We need the top cover of a 40 g indoor quadcopter, 200,000 a year. It shields the electronics, carries the power key and must survive 1.5 m falls.

Datum: seam plane, midway between four rotors at (±31, ±26.5); nose toward -y.

- Seam outline: y -37.4 to 35, wing tips x ±28.3. You may rise 17 mm and overhang the tail by 2.
- Rotor rings: 20.3 mm outside radius; guards above them reach 20.8. Each ring has a slot 3.2 wide, toward midships and 19° inboard, its upper edge 0.7 below the seam, open below.
- Tray floor: underside 3.2 below the seam, 0.8 thick, 1.4 holes at (5, -32.9) and (-4.4, 28.5) for 1.2 x 4.5 screws.
- Switch: button top on the seam at (0, 18), 0.2 travel, 1.6 N.
- Emitter sleeves, 4.5 diameter: at nose and wing tips on the seam, at the tail 1.2 above it.
- Aerial wire: 8 high inside.

Buyers see it first.

A cover on show, with its own spring parts, points to ABS, injection moulded with 1 mm walls and parted at the seam.

Four hooks hold the waist, one in each ring's slot. Each arm is freed by two slits, is about 4 mm long and thins from 0.75 to 0.6 mm. The barb catches 0.3 mm, so the arm strains about 1.5 × 0.7 × 0.3/4² = 2 %, which ABS stands for the odd opening. The barb is ramped so that it lets go again. Two bosses take the screws at nose and tail.

The power key is a tongue in the skin, freed by a 0.5 mm slot except at its neck. A plunger under it ends 0.2 mm above the button, so a press of 0.4 mm works the switch and the key doesn't rest on it.

Notches in the edge clear three sleeves, and small ribs hold those down. The tail's sleeve sits higher, so a hump covers it.

The part in CadQuery (millimetres):

```python
"""Canopy. The seam plane, the brief's datum, lies at z = 22.7 here."""

import math
import cadquery as cq

ROTOR_X, ROTOR_Y = 31, 26.5
DRAFT, LEAST_DRAFT = 1, 0.7
WALL = 0.8
SEAM_Z = 22.7  # the canopy meets the frame
TRAY_Z = 19.5
TRAY_FLOOR_Z = TRAY_Z + WALL
PLAY = 0.1  # for each moulding in a fit
SCREW_L = 4.5
SCREW_CLEAR_D = 1.4
SCREW_PILOT_D, SCREW_LEAD_IN = 0.95, 0.15
BOSS_D = 2.8
DUCT_R, DUCT_WALL = 19.3, 1
DUCT_OUT_R = DUCT_R + DUCT_WALL
HOOK_ANGLE, HOOK_W, HOOK_Z, HOOK_CATCH, HOOK_SLIT = 109, 2.8, 22, 0.3, 0.7
HOOK_ROOT_Z, HOOK_ROOT_T, HOOK_TIP_T, HOOK_RETURN = 25.7, 0.75, 0.6, 30  # a tapered arm that bends 1.8 %, and a barb ramped to let go
BARB_Z = HOOK_Z - PLAY - HOOK_CATCH * math.tan(math.radians(HOOK_RETURN))
NOSE_Y, TAIL_Y, WING_X = -37.4, 35, 28.3
PLAN = [(3, NOSE_Y, 8), (8.2, -34, 4), (11.6, -24.5, 0), (WING_X, -12, 0), (WING_X, 12, 0), (11.8, 23, 0), (5.7, TAIL_Y, 1.8)]
LED_FLANGE_T = 1
SLEEVE_D = 4.5
SLEEVE_L = 3.7
SLEEVE_EARS = (6.2, 3.8, 0.9)
SLEEVE_SEAT_R = SLEEVE_D / 2 + PLAY
TAIL_EYE_Z, HOOD_R, HOOD_Y0, HOOD_Y1 = 23.9, 3.2, 31, 36.2
EYES = {  # middle of the body's wall at each sleeve, the way it looks, and how far its mouth stands out
    "nose": ((0, NOSE_Y, SEAM_Z), (0, -1, 0), 0.3),
    "left": ((WING_X, 0, SEAM_Z), (1, 0, 0), 0.8),
    "tail": ((0, TAIL_Y, TAIL_EYE_Z), (0, 1, 0), 0.7),
    "right": ((-WING_X, 0, SEAM_Z), (-1, 0, 0), 0.8),
}
CANOPY_WALL = 1
CANOPY_ROWS = [
    (-39, 4.1, 24.8, 0.1, 8.2, 24.2, 11.0, 22.4),
    (-32, 4.4, 27.7, 0.1, 8.3, 26.3, 11.2, 23.4),
    (-25, 4.8, 30.2, 0.15, 8.5, 28.0, 11.6, 24.6),
    (-18, 5.1, 32.2, 0.2, 8.7, 29.7, 12.7, 25.7),
    (-11, 5.3, 33.6, 0.2, 8.9, 31.0, 13.9, 26.3),
    (-4, 5.3, 34.3, 0.2, 9.0, 31.6, 14.4, 26.5),
    (3, 5.3, 34.4, 0.2, 9.0, 31.5, 14.3, 26.5),
    (10, 5.4, 33.9, 0.2, 8.8, 30.5, 13.7, 26.3),
    (17, 5.5, 32.6, 0.5, 8.5, 28.9, 12.5, 25.7),
    (24, 5.6, 30.6, 1.2, 8.2, 27.1, 11.4, 24.4),
    (31, 5.7, 28.0, 1.5, 8.0, 25.0, 10.8, 22.8),
    (38, 5.8, 25.2, 1.2, 8.0, 22.9, 10.6, 21.2),
]
SPINE_CROWN, STEP_W, FACET_STEP, FLANK_BULGE = 0.35, 0.25, 0.4, 0.08
WING_ROOT_Z, WING_TIP_Z, WING_Y, WING_RUNOUT, WING_ROUND, WING_BLEND = 27.5, 26.6, 24.5, 7, 0.5, 0.8
CANOPY_DUCT_R = 21.1
CHEEK_SLIT_Y = -31.4
KEY_Y, KEY_R, KEY_SLOT, KEY_NECK_W, KEY_ROOT_Y = 16, 3.7, 0.5, 4.6, 11
MARK_R, MARK_W, MARK_DEPTH = 2.4, 0.45, 0.2
PLUNGER_Y, PLUNGER_D, PLUNGER_TOP_Z = 18, 1.8, 32.1
CANOPY_SCREWS, CANOPY_PILOTS, CANOPY_TIE_ANGLE = [(5, -32.9), (-4.4, 28.5)], (5.6, 7.4), -57  # beside the sleeves at nose and tail; the hooks hold the waist
CAGE_Z = 33.7
BOARD_Z, BOARD_T = 19.4, 0.8
BOARD_TOP = BOARD_Z + BOARD_T
SWITCH_H = 2.5


def tan(degrees):
    return math.tan(math.radians(degrees))


def polar(r, degrees, z=0):
    return cq.Vector(r * math.cos(math.radians(degrees)), r * math.sin(math.radians(degrees)), z)


def radial(degrees):
    """Upright plane through the rotor's axis: x runs outward, y up."""
    return cq.Plane(origin=(0, 0, 0), xDir=polar(1, degrees), normal=polar(1, degrees - 90))


def facing(degrees, r):
    """Upright plane that looks outward at radius r: y is up."""
    return cq.Plane(origin=polar(r, degrees), xDir=polar(1, degrees + 90), normal=polar(1, degrees))


def both_sides(half):
    return [*half, *((-x, *rest) for x, *rest in reversed(half))]


def shape(corners):
    """A sketch through anticlockwise corners (x, y) or (x, y, radius)."""
    outline = cq.Wire.makePolygon([cq.Vector(c[0], c[1], 0) for c in corners], close=True)
    for x, y, radius in (c for c in corners if len(c) > 2 and c[2]):
        corner = min(outline.Vertices(), key=lambda v: math.hypot(v.X - x, v.Y - y))
        outline = outline.fillet2D(radius, [corner])
    return cq.Sketch().face(outline)


def drawn_in(corners, by):
    """The same anticlockwise outline, moved inward all round."""
    moved = []
    for before, (x, y, radius), after in zip([corners[-1], *corners], corners, [*corners[1:], corners[0]]):
        a = cq.Vector(x - before[0], y - before[1], 0).normalized()
        b = cq.Vector(after[0] - x, after[1] - y, 0).normalized()
        shift = cq.Vector(-a.y - b.y, a.x + b.x, 0) * (by / (1 + a.dot(b)))
        moved.append((x + shift.x, y + shift.y, radius and radius - math.copysign(1, a.cross(b).z) * by))
    return moved


def drafted(corners, z0, z1, inset=0):
    """An outline carried from z0 up to z1, narrowing by the draft as it goes."""
    low = shape(drawn_in(corners, inset)).moved(cq.Location((0, 0, z0)))
    high = shape(drawn_in(corners, inset + (z1 - z0) * tan(DRAFT))).moved(cq.Location((0, 0, z1)))
    return cq.Workplane("XY").placeSketch(low, high).loft(ruled=True)


def drafted_pin(x, y, z0, z1, r):
    """A round pin of radius r at z0, widening by the draft up to z1."""
    return cq.Solid.makeCone(r, r + (z1 - z0) * tan(DRAFT), z1 - z0, cq.Vector(x, y, z0))


def four_corners(part):
    """The front left corner's feature, given about its rotor, at all four rotors."""
    return part.translate((ROTOR_X, -ROTOR_Y, 0)).mirror("YZ", union=True).mirror("XZ", union=True)


def eye_plane(name):
    """Origin under the emitter's flange, z along its beam, y up."""
    wall, way, proud = cq.Vector(*EYES[name][0]), cq.Vector(*EYES[name][1]), EYES[name][2]
    return cq.Plane(origin=wall + way * (proud - SLEEVE_L - LED_FLANGE_T), xDir=cq.Vector(0, 0, 1).cross(way), normal=way)


ROTORS = [(ROTOR_X, -ROTOR_Y), (-ROTOR_X, -ROTOR_Y), (-ROTOR_X, ROTOR_Y), (ROTOR_X, ROTOR_Y)]


def plan_prism(inset, z0, z1, duct_r):
    """The body's plan from z0 to z1, drafted away from z0 and hollowed for the four ducts."""
    prism = drafted(both_sides(PLAN), z0, z1, inset)
    for x, y in ROTORS:
        prism = prism.cut(drafted_pin(x, y, z0, z1, duct_r))
    return prism


def sleeve_seat(name):
    return (
        cq.Workplane(eye_plane(name))
        .workplane(offset=LED_FLANGE_T + SLEEVE_EARS[2] + PLAY)
        .circle(SLEEVE_SEAT_R)
        .extrude(SLEEVE_L)
    )


def pilot_hole(depth):
    """For a screw that comes from -z: a pilot with a lead-in."""
    mouth = SCREW_PILOT_D / 2 + min(depth, SCREW_L) / 2 * tan(LEAST_DRAFT)
    pilot = cq.Solid.makeCone(mouth, mouth - depth * tan(LEAST_DRAFT), depth)
    return cq.Workplane(obj=pilot).union(cq.Solid.makeCone(SCREW_CLEAR_D / 2, SCREW_PILOT_D / 2, SCREW_LEAD_IN))


def hull_section(row, wall):
    """Across the canopy: crowned spine, flat facet and rounded flank, with a small step between each."""
    y, x1, z1, step, x2, z2, x3, z3 = row
    spine, under = cq.Vector(x1 - 0.55 * wall, y, z1 - 1.05 * wall), cq.Vector(x1 + STEP_W - 0.55 * wall, y, z1 - step - 1.05 * wall)
    facet, foot = cq.Vector(x2 - 0.55 * wall, y, z2 - 0.95 * wall), cq.Vector(x3 - 0.9 * wall, y, z3 - 0.6 * wall)
    shoulder = facet + cq.Vector(STEP_W, 0, -FACET_STEP)
    flank = (shoulder + foot) * 0.5 + cq.Vector(shoulder.z - foot.z, 0, foot.x - shoulder.x) * FLANK_BULGE
    base = cq.Vector(foot.x + 0.3, y, TRAY_Z)
    other = lambda p: cq.Vector(-p.x, p.y, p.z)
    runs = [(other(base), base), (base, foot), (foot, flank, shoulder), (shoulder, facet), (facet, under), (under, spine), (spine, cq.Vector(0, y, spine.z + SPINE_CROWN), other(spine))]
    runs += [tuple(map(other, run[::-1])) for run in runs[-2:0:-1]]
    return cq.Wire.assembleEdges([cq.Edge.makeLine(*run) if len(run) == 2 else cq.Edge.makeThreePointArc(*run) for run in runs])


def hull(wall):
    """The canopy's back, lofted nose to tail; with a wall, the room under it."""
    return cq.Workplane(obj=cq.Solid.makeLoft([hull_section(row, wall) for row in CANOPY_ROWS]))


def wings(wall):
    reach = WING_X + 2
    across = [(-reach, TRAY_FLOOR_Z), (reach, TRAY_FLOOR_Z), (reach, WING_TIP_Z - wall), (0, WING_ROOT_Z - wall), (-reach, WING_TIP_Z - wall)]
    along = both_sides([(WING_Y + WING_RUNOUT - wall, TRAY_FLOOR_Z), (WING_Y + WING_RUNOUT - wall, SEAM_Z - wall), (WING_Y - WING_RUNOUT / 2, WING_ROOT_Z + 1.5 - 1.4 * wall)])
    slab = cq.Workplane("XZ").polyline(across).close().extrude(WING_Y + WING_RUNOUT, both=True)
    return slab.intersect(cq.Workplane("YZ").polyline(along).close().extrude(reach, both=True))


def on_wings(edge):
    return edge.Length() > 10 and WING_TIP_Z - 0.5 < edge.positionAt(0.5).z < WING_ROOT_Z


def canopy_body(wall):
    """The canopy as one solid; with a wall, the room inside it."""
    body = (
        hull(wall)
        .union(wings(wall))
        .intersect(plan_prism(wall, SEAM_Z - bool(wall), CAGE_Z + 2, CANOPY_DUCT_R + wall))
    )
    if not wall:
        body = body.edges().filter(lambda e: on_wings(e) and abs(e.positionAt(0.5).x) > WING_X / 2).fillet(WING_ROUND)
        body = body.edges().filter(lambda e: on_wings(e) and abs(e.positionAt(0.5).x) < WING_X / 2).fillet(WING_BLEND)
    return body


def hook():
    """Hangs from the skirt and catches under the duct's wall; about the front left rotor."""
    tip, face, back = DUCT_OUT_R - HOOK_CATCH, CANOPY_DUCT_R - 0.03, CANOPY_DUCT_R + HOOK_TIP_T
    barb = [(back, SEAM_Z + 0.3), (face, SEAM_Z + 0.3), (face, BARB_Z + (face - tip) * tan(HOOK_RETURN)), (tip, BARB_Z), (tip, BARB_Z - 0.25),
            (tip + 0.55, BARB_Z - 1.25), (back - 0.3, BARB_Z - 1.25), (back, BARB_Z - 0.5)]
    return cq.Workplane(radial(HOOK_ANGLE)).polyline(barb).close().extrude(HOOK_W / 2, both=True)


def skirt_slits():
    """Each hook's arm is freed by two slits and thinned from behind; one more slit lies in each cheek."""
    slit = lambda x, height: shape([(x - HOOK_SLIT / 2 - 0.05, SEAM_Z - 1, 0), (x + HOOK_SLIT / 2 + 0.05, SEAM_Z - 1, 0), (x + HOOK_SLIT / 2, height, 0.3), (x - HOOK_SLIT / 2, height, 0.3)])
    tip, root, room = CANOPY_DUCT_R + HOOK_TIP_T, CANOPY_DUCT_R + (HOOK_ROOT_Z - SEAM_Z) * tan(DRAFT) + HOOK_ROOT_T, CANOPY_DUCT_R + CANOPY_WALL + 0.4
    slits = (
        cq.Workplane(facing(HOOK_ANGLE, CANOPY_DUCT_R - 0.5))
        .placeSketch(*[slit(side * (HOOK_W + HOOK_SLIT + 0.1) / 2, HOOK_ROOT_Z) for side in (1, -1)])
        .extrude(CANOPY_WALL + 1)
    )
    behind = (
        cq.Workplane(radial(HOOK_ANGLE))
        .placeSketch(shape([(tip, SEAM_Z - 1), (room, SEAM_Z - 1), (room, HOOK_ROOT_Z), (root, HOOK_ROOT_Z, 0.3), (tip, SEAM_Z)]))
        .extrude((HOOK_W + HOOK_SLIT) / 2, both=True)
    )
    cheeks = (
        cq.Workplane("YZ", origin=(PLAN[1][0] - 1, 0, 0))
        .placeSketch(slit(CHEEK_SLIT_Y, SEAM_Z + 2))
        .extrude(3)
        .mirror("YZ", union=True)
    )
    return cheeks.union(four_corners(slits.union(behind)))


def key_slot():
    """Frees the power key all round but for its neck."""
    slot = cq.Sketch()
    for grow, mode in ((KEY_SLOT / 2, "a"), (-KEY_SLOT / 2, "s")):
        slot = (
            slot.push([(0, KEY_Y)])
            .circle(KEY_R + grow, mode=mode)
            .reset()
            .push([(0, (KEY_Y + KEY_ROOT_Y) / 2)])
            .rect(KEY_NECK_W + 2 * grow, KEY_Y - KEY_ROOT_Y, mode=mode)
            .reset()
        )
    return cq.Workplane("XY", origin=(0, 0, CAGE_Z - 3.3)).placeSketch(slot).extrude(5)


def key_mark():
    """The ring and bar moulded into the key."""
    mark = (
        cq.Sketch()
        .circle(MARK_R + MARK_W / 2)
        .circle(MARK_R - MARK_W / 2, mode="s")
        .push([(0, -KEY_R / 2)])
        .rect(MARK_R, KEY_R, mode="s")
        .reset()
        .push([(0, -MARK_R / 3)])
        .rect(MARK_W, 4 * MARK_R / 3)
        .reset()
    )
    return (
        cq.Workplane("XY", origin=(0, KEY_Y, CAGE_Z - 3.3))
        .placeSketch(mark)
        .extrude(5)
        .cut(hull(0).translate((0, 0, -MARK_DEPTH)))
    )


def tail_arch(r, y0, y1, z0):
    return (
        cq.Workplane("XZ", origin=(0, y1, 0))
        .moveTo(-r, z0)
        .lineTo(r, z0)
        .lineTo(r, TAIL_EYE_Z)
        .threePointArc((0, TAIL_EYE_Z + r), (-r, TAIL_EYE_Z))
        .close()
        .extrude(y1 - y0)
    )


def hood_room():
    return tail_arch(SLEEVE_SEAT_R, eye_plane("tail").origin.y, HOOD_Y1 + 1, SEAM_Z - 1)


def screw_bosses():
    (x0, y0), (x1, y1) = CANOPY_SCREWS
    tie = cq.Plane(origin=(x0, y0, SEAM_Z + 2 * PLAY), xDir=polar(1, CANOPY_TIE_ANGLE), normal=(0, 0, 1))
    return (
        cq.Workplane(obj=drafted_pin(x0, y0, TRAY_FLOOR_Z, CAGE_Z, BOSS_D / 2))
        .union(drafted_pin(x1, y1, TRAY_FLOOR_Z, CAGE_Z, BOSS_D / 2))
        .union(cq.Workplane(tie).box(BOSS_D - 0.6, BOSS_D - 0.8, SCREW_L, centered=(False, True, False)))
        .intersect(hull(CANOPY_WALL / 2))
    )


def make_canopy():
    canopy = (
        canopy_body(0)
        .union(tail_arch(HOOD_R, HOOD_Y0, HOOD_Y1, SEAM_Z))
        .cut(canopy_body(CANOPY_WALL))
        .cut(hood_room())
    )
    # Ribs hold the sleeves down in their cradles
    for name in ("nose", "left", "right"):
        rib = (
            cq.Workplane(eye_plane(name))
            .workplane(offset=LED_FLANGE_T + SLEEVE_EARS[2] + 0.2)
            .center(0, SLEEVE_SEAT_R - 0.1)
            .box(WALL, 1.1, WALL, centered=(True, False, False))
        )
        canopy = canopy.union(rib)
    for name in ("nose", "left", "right"):
        canopy = canopy.cut(sleeve_seat(name))
    # Hooks
    canopy = canopy.cut(skirt_slits()).union(four_corners(hook()))
    # Power key, with a plunger down to the switch
    canopy = canopy.cut(key_slot()).cut(key_mark())
    foot = BOARD_TOP + SWITCH_H + 2 * PLAY
    canopy = canopy.union(drafted_pin(0, PLUNGER_Y, foot, PLUNGER_TOP_Z, PLUNGER_D / 2))
    # Screw bosses; the one in the nose is tied to the wall beside it
    canopy = canopy.union(screw_bosses())
    for (x, y), depth in zip(CANOPY_SCREWS, CANOPY_PILOTS):
        canopy = canopy.cut(pilot_hole(depth).translate((x, y, TRAY_FLOOR_Z)))
    return canopy


result = make_canopy()
```
